The owner takes the debris bag off a pool cleaner with one hand, without tools. Design the neck by which it latches to the vacuum tube.

Heights are from the tube's rim, plus upward.
- Tube: 67 mm outside, 62.4 mm bore just below the rim. Two windows, left and right, 17 mm wide, from −20 to −14. The bore there is 62.1 mm.
- Bag: its cuff of 0.6 mm mesh is drawn 9 mm over a ring 62 mm across and 12 mm long. The ring is pushed into the neck from above until its top is at 35 mm. It has a hook, 64 mm across, between 23 and 25.2 mm.

Leave at least 55 mm clear for leaves. The full bag holds 0.5 kg of wet debris and is lifted out by the cleaner. Chlorine and sun; 60,000 a year.

One-handed release means two latches that let go when pinched. Acetal is the material for that, as it springs back after thousands of squeezes. Plain acetal chalks and cracks in the sun, so it must be a UV-stabilised grade, and a copolymer, which stands pool water better than the homopolymer.

A plug 61.9 mm across reaches 10 mm into the tube and keeps the neck straight. On each side a prong, 14 to 16 mm wide, goes on down to the window. Its catch stands about 1.6 mm behind the window's upper edge, with 0.4 mm of play.

Slits on both sides of each prong run up to 21 mm above the rim. They free a tab about 2.2 mm thick that hinges at its top. Pinching the two tabs swings the prongs inward.

Above the tabs the neck is a closed band, 67.6 mm across, which holds the bag's ring. A groove 0.65 to 0.7 mm deep takes the hook, and the 63 mm bore squeezes the mesh against the ring. The narrowest passage is 57 mm.

Two mould jaws form prongs and slits. The shallow groove strips off the core once the jaws are open. An almost square upper flank, 0.7 mm deep over 0.1 mm of height, would lock on the core's ridge, so that flank slopes at 45°, from 25.3 mm at the groove's bottom to 26 mm at the bore. To pass the ridge the band stretches by 0.7 mm in a radius of 31.4 mm, about 2%, which warm acetal takes. The ring's hook still catches under the slope, after 0.2 mm of play.

The model, in OpenSCAD:

```openscad
// Bag neck.

$fn = 180;

WALL = 2.5;
TUBE_TOP = 200;
TUBE_D = 67;
TUBE_WALL = 2.3;
SLIT_W = 2;
LATCH_CATCH = 1.7;
LATCH_PLAY = 0.4;
LATCH_FROM = 180;
LATCH_TO = 186;
LATCH_W = 16;
NECK_H = 35;
TAB_ROOT = 21;
NECK_BAND = 0.3;
NECK_BORE = 63;
BAG_CUFF = 9;
NECK_RING_L = 12;
NECK_CATCH = 0.5;
eps = 0.1;

r = TUBE_D / 2 - TUBE_WALL - 0.25;
band = TUBE_D / 2 + NECK_BAND;
catch = LATCH_TO - TUBE_TOP - LATCH_PLAY;
end = LATCH_FROM - TUBE_TOP + LATCH_PLAY;

// An outline of (radius, height) points, revolved about the z axis.
module turned(points) {
    rotate_extrude() polygon(points);
}

// With the groove into which the neck ring snaps. Its upper flank slopes at 45 degrees, to strip off the core.
module neck_bore() {
    r = TUBE_D / 2 - TUBE_WALL - 2.4;
    bore = NECK_BORE / 2;
    ring_foot = NECK_H - NECK_RING_L;
    cuff = NECK_H - BAG_CUFF;
    groove = [
        [bore - 0.1, ring_foot],
        [bore + NECK_CATCH + 0.05, ring_foot],
        [bore + NECK_CATCH + 0.1, cuff - 0.7],
        [bore - 0.1, cuff]
    ];
    turned(concat(
        [[0, -21], [r - 0.3, -21], [r, WALL], [bore - 0.4, WALL]],
        groove,
        [[bore + 0.03, NECK_H - 0.8], [bore + 0.6, NECK_H], [bore + 0.6, NECK_H + eps], [0, NECK_H + eps]]
    ));
}

module prongs() {
    intersection() {
        turned([
            [0, end], [r - 0.5, end], [r + LATCH_CATCH, catch - 1], [r + LATCH_CATCH, catch],
            [r - 0.1, catch], [r, 0], [0, 0]
        ]);
        rotate([90, 0, 0])
            linear_extrude(2 * TUBE_D, center = true)
                polygon([
                    [-LATCH_W / 2 + 1, end], [LATCH_W / 2 - 1, end],
                    [LATCH_W / 2, 0], [-LATCH_W / 2, 0]
                ]);
    }
}

module skirt() {
    difference() {
        turned([[0, -10], [r - 3, -10], [r - 0.7, -9.7], [r - 0.05, -9], [r, 0], [0, 0]]);
        for (turn = [0, 180])  // room for the prongs
            rotate([0, 0, turn])
                translate([0, 0, -10 - eps])
                    linear_extrude(10 + 2 * eps)
                        polygon([[0, 0], [LATCH_W / 2 + 4, band], [-LATCH_W / 2 - 4, band]]);
    }
}

// slits free a tab above each prong: pinching the two lets the bag go
module slits() {
    translate([0, 0, -1])
        linear_extrude(TAB_ROOT + 1)
            for (x = [0, 1], y = [0, 1])
                mirror([x, 0]) mirror([0, y])
                    polygon([
                        [LATCH_W / 2, r - 5], [LATCH_W / 2 + 0.8, r - 5],
                        [LATCH_W / 2 + SLIT_W + 0.6, band], [LATCH_W / 2, band]
                    ]);
}

difference() {
    union() {
        skirt();
        prongs();
        turned([
            [0, 0], [r, 0], [TUBE_D / 2 - 0.4, 0.2], [TUBE_D / 2, 0.6],
            [TUBE_D / 2, TAB_ROOT + 0.5], [band, TAB_ROOT + 0.6],
            [band, NECK_H - 0.4], [band - 0.4, NECK_H], [0, NECK_H]
        ]);
    }
    neck_bore();
    slits();
}
```
